A sloping box beam carries a robot arm over a conveyor. This is the beam's upper skin.

Datum: on the upper face, midway between the two bars; x runs downhill, y along the beam.
- Two steel bars, 410 (x) × 130 mm and 28 mm thick, pass through it at (0, ±200) and are welded in. They bring 6.5 kN of weight and a tipping moment of 6.7 kN m in any direction.
- Below it, the front wall's outer face is at x = 270; the rear wall spans x = −227 to −219.
- Two 8 mm ribs between these walls, at y = ±280, divide the box into three chambers.
- The legs' inner faces are at y = ±1,015.
- Separate 12 mm corner plates join it beyond x = −216 and y = ±800.
- The finished frame hangs from two points uphill of the rear wall, near the legs, with 5 kN on each.
- An M5 earth screw goes in at (−270, 330).
- The closed box must be able to breathe.

Fifty beams are built a year.

One 12 mm S235 plate forms the skin, equal to the corner plates so that the butt welds are level. It is 2,030 mm long, and 565 mm wide between the corner plates.

The bars drop through windows of 410.2 × 130.2 mm. The gap of 0.1 mm a side locates them for welding. If the arm tips along the beam, the bars 400 mm apart take 6.7 / 0.4 = 17 kN each, or about 16 N per millimetre of window edge. If it tips across the beam, each bar takes half the moment on its own edge: 3,350,000 / (410 × 130 + 410² / 3) = 31 N per millimetre at the bar's ends. The worst lies between: if the arm tips askew, one bar's end takes up to √(15.5² + 30.6²) = 34 N per millimetre. The weight adds at most 6,500 / (2 × 1,080) = 3, which makes 37.

Lifting eyes are part of the plate, so no weld has to hold them on. Each has a 44 mm hole with 28 mm of steel round its outer end: 5,000 / (2 × 28 × 12) = 7 MPa in tear-out. Four 12 mm holes vent the box's two end chambers, and a fifth, at (0, 0), vents the middle one. Without it, welding in the bars would shut that chamber, and the heated air could blow through the last of the weld. The bars stand 5 mm proud of the skin, so the hole stays open under the arm's mounting plate.

Laser cutting makes the outline, windows and eyes in one set-up. Edges are broken by 0.4 mm, and the earth hole is tapped afterwards.

The model, in build123d:

```python
"""Beam top. Its underside is at z = 0; the brief's datum, on the upper face, is at z = 12."""

import math
from collections import namedtuple
from build123d import *

EDGE_BREAK = 0.4  # on cut edges that a hand meets
PITCH = {3: 0.5, 4: 0.7, 5: 0.8, 6: 1, 8: 1.25, 10: 1.5, 12: 1.75, 16: 2, 20: 2.5, 24: 3}
TAP_DRILL = {3: 2.5, 4: 3.3, 5: 4.2, 6: 5, 8: 6.8, 10: 8.5, 12: 10.2, 16: 14, 20: 17.5, 24: 21}
ADD = Mode.ADD
CUT = Mode.SUBTRACT
ON_AXIS = ((0, 0),)
LOW = (Align.CENTER, Align.CENTER, Align.MIN)
Screws = namedtuple("Screws", "points d length grip")  # a pattern of socket screws; grip: from under the head to the tapped face


def facing(way, x=0, y=0, z=0):
    """A plane at a point that looks along "+x", "-y" and so on. Its own x is X, or Y if it looks along x."""
    normal = [(1 if way[0] == "+" else -1) * (way[1] == axis) for axis in "xyz"]
    return Plane((x, y, z), x_dir=(0, 1, 0) if way[1] == "x" else (1, 0, 0), z_dir=normal)


def grid_of(xs, ys):
    return tuple((x, y) for x in xs for y in ys)


def both(size):
    return (-size, size)


def block(xs, ys, zs, mode=ADD):
    with Locations((sum(xs) / 2, sum(ys) / 2, sum(zs) / 2)):
        Box(abs(xs[1] - xs[0]), abs(ys[1] - ys[0]), abs(zs[1] - zs[0]), mode=mode)


def rounds(plane, d, z0, z1, points=ON_AXIS, mode=ADD):
    with Locations(*[plane.location * Pos(x, y, min(z0, z1)) for x, y in points]):
        Cylinder(d / 2, abs(z1 - z0), align=LOW, mode=mode)


def outline(corners, radius=0, plane=Plane.XY):
    """A sketch through corners (x, y) or (x, y, radius)."""
    area = sum(a[0] * b[1] - a[1] * b[0] for a, b in zip(corners, [*corners[1:], corners[0]]))
    with BuildSketch(plane) as sketch:
        Polygon(*[c[:2] for c in (corners if area > 0 else corners[::-1])], align=None)
        for c in corners:
            if r := (c[2] if len(c) > 2 else radius):
                fillet(sketch.vertices().sort_by_distance((c[0], c[1], 0))[0], r)
    return sketch.sketch


def spun(corners, plane=Plane.XY, radius=0):
    """The solid that corners (r, z) sweep about the plane's normal."""
    section = outline(corners, radius, Plane(plane.origin, x_dir=plane.x_dir, z_dir=-plane.y_dir))
    return Solid.revolve(section.face(), 360, Axis(plane.origin, plane.z_dir))


def drilled(plane, points, d, depth, above=0):
    """Blind holes that end in the drill's point."""
    hole = spun([(0, above), (0, -depth - d / 2 * math.tan(math.radians(20))), (d / 2, -depth), (d / 2, above)])
    add([hole.moved(plane.location * Pos(x, y)) for x, y in points], mode=CUT)


def thread_depth(screws):
    return math.ceil(screws.length - screws.grip + 2 * PITCH[screws.d])


def tapped(plane, screws, through=0):
    """The tapped holes of a pattern, from the face that the plane lies on."""
    rounds(plane, screws.d, -(through or thread_depth(screws)), 0, screws.points, CUT)
    if not through:
        drilled(plane, screws.points, TAP_DRILL[screws.d], math.ceil(thread_depth(screws) + 2.5 * PITCH[screws.d]))


def broken(plate, axis=Axis.Z):
    """Breaks the edges of the first and the last face along an axis."""
    levels = plate.faces().filter_by(axis).group_by(axis)
    chamfer((levels[0] + levels[-1]).edges(), EDGE_BREAK)


def piece(builder):
    """The one solid that a builder holds."""
    (solid,) = builder.solids()
    return solid


EARTH_WASHER = (5.3, 10, 1)
EARTH_SCREW = Screws(ON_AXIS, 5, 8, EARTH_WASHER[2])
FRAME_TUBE = (150, 200, 6)
DUCT_TUBE = (200, 200, 5)
SIDE_X = 1090
SPAN = SIDE_X - FRAME_TUBE[0] / 2
BEAM_X, BEAM_EAR, TOP_T, WALL_T = (-295, 270), (505, 810), 12, 8
DUCTS_AT = grid_of([38], both(910))
EYES_AT = grid_of([-315], both(SPAN - 50))
SEAT_BAR, SEAT_BAR_Y, SEAT_BAR_GAP = (410, 130, 28), 200, 0.2
BRIDGE_EARTH_AT = (-270, 330)
VENT_D, VENTS_AT = 12, grid_of((-167, 212), both(735)) + ((0, 0),)  # the last is for the middle chamber, between the bars
CORNER_SEAM = (-216, 800)  # beyond this x and y the top is made up by a corner plate, butt-welded in


def beam_outline(rear):
    half = [(rear, SPAN), (BEAM_EAR[0], SPAN), (BEAM_X[1], BEAM_EAR[1], 2 * WALL_T)]
    with BuildSketch() as sketch:
        add(outline(half + [(x, -y, *r) for x, y, *r in half[::-1]]))
        with Locations(*DUCTS_AT):
            RectangleRounded(*[side - 2 * DUCT_TUBE[2] for side in DUCT_TUBE[:2]], DUCT_TUBE[2], mode=CUT)
    return sketch.sketch


def corner_room(side, gap, mode):
    block((CORNER_SEAM[0] - gap, BEAM_EAR[0] + 1), (side * (CORNER_SEAM[1] - gap), side * (SPAN + 1)), (0, TOP_T), mode)


with BuildPart() as top:
    extrude(beam_outline(BEAM_X[0]), TOP_T)
    with BuildSketch():
        with Locations(*[(x + 25, y) for x, y in EYES_AT]):
            SlotOverall(150, 100)
    extrude(amount=TOP_T)
    rounds(Plane.XY, 44, 0, TOP_T, EYES_AT, CUT)
    rounds(Plane.XY, VENT_D, 0, TOP_T, VENTS_AT, CUT)
    with BuildSketch():
        with Locations(*grid_of([0], both(SEAT_BAR_Y))):
            Rectangle(*[side + SEAT_BAR_GAP for side in SEAT_BAR[:2]])
    extrude(amount=TOP_T, mode=CUT)
    for side in (-1, 1):
        corner_room(side, SEAT_BAR_GAP / 2, CUT)
    broken(top)
    tapped(facing("+z", *BRIDGE_EARTH_AT, TOP_T), EARTH_SCREW, TOP_T)

result = piece(top)
```
